A steering servo's case is built from four stacked layers, and each of the three joints between them must keep out dust and splashes.

- The joint is a flat face 59.1 x 29 mm closing on a groove in the other layer. In the lowest joint the lead's notch interrupts this face for 7 mm at one end, and a rubber grommet set in silicone fills the notch.
- The groove is 1 mm wide and 0.74 mm deep. Its centre line runs 1.3 mm inside the outline, with corners of 1.5 mm radius.
- Four screws near the corners close the faces until they touch, with about 220 N each. The seal must not hold them apart.
- In one joint the groove faces down during assembly, and the seal must stay in it.
- Gear grease may reach it.
- 60,000 are needed a year.

Nitrile stands the grease, and compression moulding gives a closed loop in the groove's own shape, so nobody has to coax a round ring into tight corners.

The section is an upright oval, 1 mm high and 0.8 wide. In a groove 0.74 mm deep it is squeezed by 26%, and its 0.63 mm² fill 85% of the groove. Against the grommet, which yields too, the squeeze is less, and the silicone in the notch must help to seal. A round 1 mm cord has 0.79 mm², more than the groove's 0.74, and would hold the faces apart.

The oval is narrower than the groove and would drop out when turned over. Twelve pips, 1.1 mm across and 0.4 high, are spaced along the sides and wedge in the 1 mm width. They are lower than the cord, so they leave the sealing lines at top and bottom alone. The mould parts through the middle of the cord.

CAD program (build123d, mm):

```python
"""Case seal. An upright oval cord moulded to the shape of its groove."""

from build123d import *

LENGTH = 59.1
WIDTH = 29
CORNER_R = 1.2
SEAL_INSET = 1.3
SEAL_W = 0.8
SEAL_H = 1
SEAL_R = 1.5
PIP_D, PIP_H, PIP_PITCH, SIDE_PIPS, END_PIPS = 1.1, 0.4, 15, 4, 2  # they wedge the seal in its groove


def outline(inset=0, r=CORNER_R):
    with BuildSketch() as plan:
        RectangleRounded(LENGTH - 2 * inset, WIDTH - 2 * inset, r)
    return plan.sketch


with BuildPart() as seal:
    path = outline(SEAL_INSET, SEAL_R).wire()
    with BuildSketch(Plane(path @ 0, x_dir=(0, 0, 1), z_dir=path % 0)):
        Ellipse(SEAL_H / 2, SEAL_W / 2)
    sweep(path=path)
    with GridLocations(PIP_PITCH, WIDTH - 2 * SEAL_INSET, SIDE_PIPS, 2):
        Cylinder(PIP_D / 2, PIP_H)
    with GridLocations(LENGTH - 2 * SEAL_INSET, PIP_PITCH, 2, END_PIPS):
        Cylinder(PIP_D / 2, PIP_H)

result = seal.part
```
